A carabiner with a 10 to 12 mm bar pulls this lever down to start the lock of a rope grab; lifting it frees the rope. From the pivot, a 5.88 mm pin with a head 7 mm across and 1.1 mm thick, the carabiner's opening is centred at 11.7,-15.0 when pulled (mm, y up the rope) and turns 46 degrees to 18.9,-2.0 when lifted. The other end must push the rope to x = -20.4 at y = -4.8 when pulled, and leave a 13 mm rope, which then leans 13 degrees toward the pivot as it rises, clear as far as x = -10.2 at y = -14 when lifted. The carabiner end runs in a 7.5 mm gap between floor and front plate, the rope end where the plates are 14.5 mm apart, from 3.5 mm below that floor. A return spring, 9.2 mm inside, 10.4 outside and 2.7 high, sits round the pivot on the floor with a 7 mm leg that drives the lever and a 23 mm one whose end is held in the back plate at 20.6,10.5, so the lever turns past it. A fall pulls with 6 kN, shared with the plates; 10,000 a year, outdoors.

The two ends want different thicknesses: flat where the carabiner passes, full where the rope is pressed. I cast the lever in 420 stainless by the lost-wax process, ream the bore and harden it to 42 HRC.

The ring is 6.2 mm thick in its 7.5 mm gap, with a 15 mm bore and a 4 mm wall. If it took the whole 6 kN, the mean stress would be 6,000 / (2 x 4 x 6.2) = 121 MPa.

The tail thickens to 11 mm so that it presses most of the rope's width. A thick tail would crowd a 13 mm rope when lifted, so the side that then faces the rope has a groove 2 mm deep and 6.5 mm in radius. The end that does the pressing stays full. The groove needs a slide in the wax die.

A sleeve of 8.6 mm carries the bore down to the floor through the spring, holds the ring 0.6 mm clear, and leaves room for the coil and its short leg. The pin's head sinks into a 7.6 mm counterbore. A small bead sits on the ring's rim.

The part in CadQuery (millimetres):

```python
"""Ring lever, pulled. The pivot is at x = y = 0, and z = 0 is the ring's underside, 0.6 mm above the floor."""

import cadquery as cq
from math import acos, atan2, cos, degrees, dist, radians, sin


def polar(r, angle, about=(0, 0)):
    return about[0] + r * cos(radians(angle)), about[1] + r * sin(radians(angle))


EDGE = 0.6  # round on the castings
LEVER_BORE = 6
LEVER_HEAD_T = 1.1
LEVER_SINK_D = 7.6
BLEND_R = 4
LEVER_T, TAIL_T, LEVER_GAP, LEVER_PLAY = 6.2, 11, 0.6, 0.3
LEVER_SLEEVE_D, LEVER_RELIEF = 8.6, 2.6  # the bore runs down through the spring's coil
RING_AT, RING_D, RING_BORE = polar(19, -52), 23, 15  # takes an EN 362 carabiner with a bar of 10 to 12 mm
TAIL = (-15.5, -4.8, 4.9)
LEVER = [TAIL, (-8, -16.1, -8), (*RING_AT, RING_D / 2), (9.5, 1, -4.3), (0, 0, 5.1), (-8.5, 9, -7.2)]
FLARE_WAY, FLARE_FROM, FLARE_TO = 160, 6.5, 12.5  # the tail thickens along this direction
GROOVE_R, GROOVE_DEPTH, GROOVE_WAY, GROOVE_EDGE = 6.5, 2, 121, 0.4
BEAD_AT, BEAD_R, BEAD_Z = polar(11, 67, RING_AT), 2, 4.1  # round nub on the ring's rim
MARK_D, MARK_DEPTH = 2.2, 0.25
LEVER_MARKS = [(-6, 0.3), (-4.6, -5), (5.6, -3.5), (21.3, -16), (4, -21.2)]
TAIL_MARK = (-18.3, -4.8)
LEVER_SPRING = dict(wire=0.6, r=4.9, turns=3, hand=1, preload=35, lower=(305, 7, 2), upper=(18, 19, -5),
                    toe=(-19, 4))
COIL_ROOM = 0.8
RELIEF_R = 0.4
LEG_SLOT, LEG_WINDOW = 2.5, (-25, 45, 100, 170)  # behind the lever: room for the short leg, and the hub's open side


def along_leg(spring, side, length, aside=0):
    """A point in plan on a spring's "lower" or "upper" leg, moved outward by aside."""
    heading = spring[side][0]
    return polar(length, heading, polar(spring["r"] + aside, heading + spring["hand"] * (90 if side == "upper" else -90)))


def belt(circles, z):
    """The outline at height z inside tangents drawn anticlockwise from circle to circle."""
    ways = [degrees(atan2(b[1] - a[1], b[0] - a[0]) - acos((a[2] - b[2]) / dist(a[:2], b[:2])))
            for a, b in zip(circles, circles[1:] + circles[:1])]
    outline = cq.Workplane("XY", origin=(0, 0, z)).moveTo(*polar(circles[0][2], ways[-1], circles[0]))
    for i, (x, y, r) in enumerate(circles):
        last, way, after = ways[i - 1], ways[i], circles[(i + 1) % len(circles)]
        turn = (way - last) % 360 - 360 * (r < 0)
        outline = (
            outline
            .threePointArc(polar(r, last + turn / 2, (x, y)), polar(r, way, (x, y)))
            .lineTo(*polar(after[2], way, after))
        )
    return outline.close()


def creases(part, least=10, most=180):
    """Edges at which the faces meet at an angle."""
    solid, found = part.val(), []
    for edge in solid.Edges():
        n = [face.normalAt(edge.positionAt(0.5)) for face in edge.ancestors(solid, "Face").Faces()]
        if len(n) == 2 and least < degrees(n[0].getAngle(n[1])) <= most:
            found.append(edge)
    return found


def marks(places, z):
    return (
        cq.Workplane("XY", origin=(0, 0, z - MARK_DEPTH))
        .pushPoints(places)
        .circle(MARK_D / 2)
        .extrude(2 * MARK_DEPTH)
    )


def rope_room():
    """The groove in the lever's tail, and the open side before it."""
    floor, outward = polar(TAIL[2] - GROOVE_DEPTH, GROOVE_WAY, TAIL), 60
    plane = cq.Plane(
        origin=(*floor, LEVER_T / 2),
        xDir=(*polar(1, GROOVE_WAY), 0),
        normal=(*polar(1, GROOVE_WAY + 90), 0),
    )
    return (
        cq.Workplane(plane)
        .center(outward / 2, 0)
        .slot2D(outward, 2 * GROOVE_R)
        .extrude(outward, both=True)
    )


spring, half = LEVER_SPRING, LEVER_T / 2
lever = belt(LEVER, -TAIL_T).moveTo(*RING_AT).circle(RING_BORE / 2).extrude(2 * TAIL_T)

# Side view: a flat ring, and a tail that thickens both ways
top = [(-40, half), (FLARE_FROM, half), (FLARE_TO, TAIL_T / 2), (40, TAIL_T / 2)]
side = (
    cq.Workplane("XZ", origin=(0, 0, half))
    .polyline([(u, -v) for u, v in top] + top[::-1])
    .close()
    .extrude(40, both=True)
)
side = side.edges("|Y").filter(lambda e: abs(e.Center().x - FLARE_FROM) < 0.01).fillet(2 * EDGE)
side = side.edges("|Y").filter(lambda e: abs(e.Center().x - FLARE_TO) < 0.01).fillet(BLEND_R)
lever = lever.intersect(side.rotate((0, 0, 0), (0, 0, 1), FLARE_WAY))
lever = lever.newObject(creases(lever)).fillet(EDGE)

lever = lever.cut(rope_room())
lever = lever.newObject(creases(lever)).fillet(GROOVE_EDGE)

lever = lever.union(cq.Workplane("XY").sphere(BEAD_R).translate((*BEAD_AT, BEAD_Z)))
lever = lever.cut(marks(LEVER_MARKS, LEVER_T)).cut(marks([TAIL_MARK], half + TAIL_T / 2))

# Room for the spring: coil, short leg, and the sweep of the long leg
reach, wall, back = spring["lower"][1] + COIL_ROOM, spring["wire"] / 2, -LEG_SLOT
room_h = TAIL_T + LEVER_RELIEF
room = (
    cq.Workplane("XY", origin=(0, 0, -TAIL_T))
    .circle(spring["r"] + spring["wire"] / 2 + COIL_ROOM)
    .extrude(room_h)
    .polyline([along_leg(spring, "lower", *p) for p in ((0, wall), (reach, wall), (reach, back), (0, back))])
    .close()
    .extrude(room_h)
    .polyline([(0, 0)] + [polar(2 * spring["r"], way) for way in LEG_WINDOW])
    .close()
    .extrude(room_h)
    .faces(">Z")
    .edges()
    .fillet(RELIEF_R)
)
lever = lever.cut(room)

sleeve = (
    cq.Workplane("XY", origin=(0, 0, -LEVER_GAP))
    .circle(LEVER_SLEEVE_D / 2)
    .extrude(LEVER_RELIEF + LEVER_GAP)
)
lever = (
    lever.union(sleeve)
    .copyWorkplane(cq.Workplane("XY", origin=(0, 0, LEVER_T)))
    .pushPoints([(0, 0)])
    .cboreHole(LEVER_BORE, LEVER_SINK_D, LEVER_HEAD_T + LEVER_PLAY)
)

result = lever
```
